- Job: ties a 300 kg robot arm to its concrete plinth, and stays there when the arm is exchanged.
- Datum: centre of the plate, top face.
- Plinth: 900 mm wide; eight countersunk M20 anchors on a 560 mm circle, the first at 22.5°.
- Robot base above: four machined feet, 170 mm square, in the corners of a 760 mm square. Between them its underside is only 3 mm above the plate.
- Eight M20 screws come down through the feet at (±335, ±255) and (±255, ±335).
- Two 16 mm locating pins at (290, 290) and (−290, −290) reach 14 mm down; their places hold within 0.2 mm.
- Lifting eyebolts, M20, stick 5 mm out of the feet at (±335, ±335).
- Loads: 30 kN m tilting; 57 kN m twist in a crash.
- Dust and coolant. 200 a year.

The plate has to turn one bolt pattern into another and lie flat under the base. It is laser-cut from S235 plate, 760 mm square to match the feet, then drilled in a jig and painted.

The thickness is 25 mm, because the base's screws find their thread in the plate itself. That offers an M20 up to 1.25 diameters of thread, with no nuts to reach underneath.

In a crash the twist loads each anchor with 57 / (8 × 0.28) = 25 kN in shear, and each base screw, at 421 mm radius, with 17 kN.

The anchor holes are 22 mm with 42 mm countersinks, so the heads stay out of the 3 mm gap. Four plain 22 mm holes take the eyebolts' ends. The two pin holes are reamed 16 mm, blind and 14 mm deep, so that the pins cannot drop through.

CAD program (CadQuery, mm):

```python
"""Floor plate. The origin is the centre of its underside; the top face, the brief's datum, lies at z = 25."""

import cadquery as cq

POINT = 0.3  # a drill's point, in diameters


def corners(x, y):
    return [(x, y), (-x, y), (-x, -y), (x, -y)]


PLATE, PLATE_T, PLATE_CORNER = 760, 25, 14
FLOOR_BOLTS = corners(335, 255) + corners(255, 335)
EYEBOLTS = corners(335, 335)
FLOOR_DOWELS = corners(290, 290)[::2]
DOWEL_D, DOWEL_DEPTH = 16, 14  # reamed
DOWEL_DRILL, DOWEL_TIP = 15.7, 18.9  # the drill's diameter, and the depth of its tip

plate = (
    cq.Workplane("XY")
    .box(PLATE, PLATE, PLATE_T, centered=(True, True, False))
    .edges("|Z")
    .chamfer(PLATE_CORNER)
)

# M20 threads, and clearance for M20 eyebolts
plate = plate.faces(">Z").workplane(origin=(0, 0, 0)).pushPoints(FLOOR_BOLTS).hole(20)
plate = plate.faces(">Z").workplane(origin=(0, 0, 0)).pushPoints(EYEBOLTS).hole(22)

# for countersunk M20 anchors
plate = (
    plate.faces(">Z")
    .workplane(origin=(0, 0, 0))
    .polarArray(560 / 2, 22.5, 360, 8)
    .cskHole(22, 42, 90)
)

# blind dowel holes, drilled and then reamed
dowel_hole = (
    cq.Workplane("XZ")
    .polyline([
        (0, -DOWEL_TIP),
        (DOWEL_DRILL / 2, POINT * DOWEL_DRILL - DOWEL_TIP),
        (DOWEL_DRILL / 2, -DOWEL_DEPTH),
        (DOWEL_D / 2, -DOWEL_DEPTH),
        (DOWEL_D / 2, 0),
        (0, 0),
    ])
    .close()
    .revolve(360, (0, 0), (0, 1))
)
for x, y in FLOOR_DOWELS:
    plate = plate.cut(dowel_hole.translate((x, y, PLATE_T)))

result = plate
```
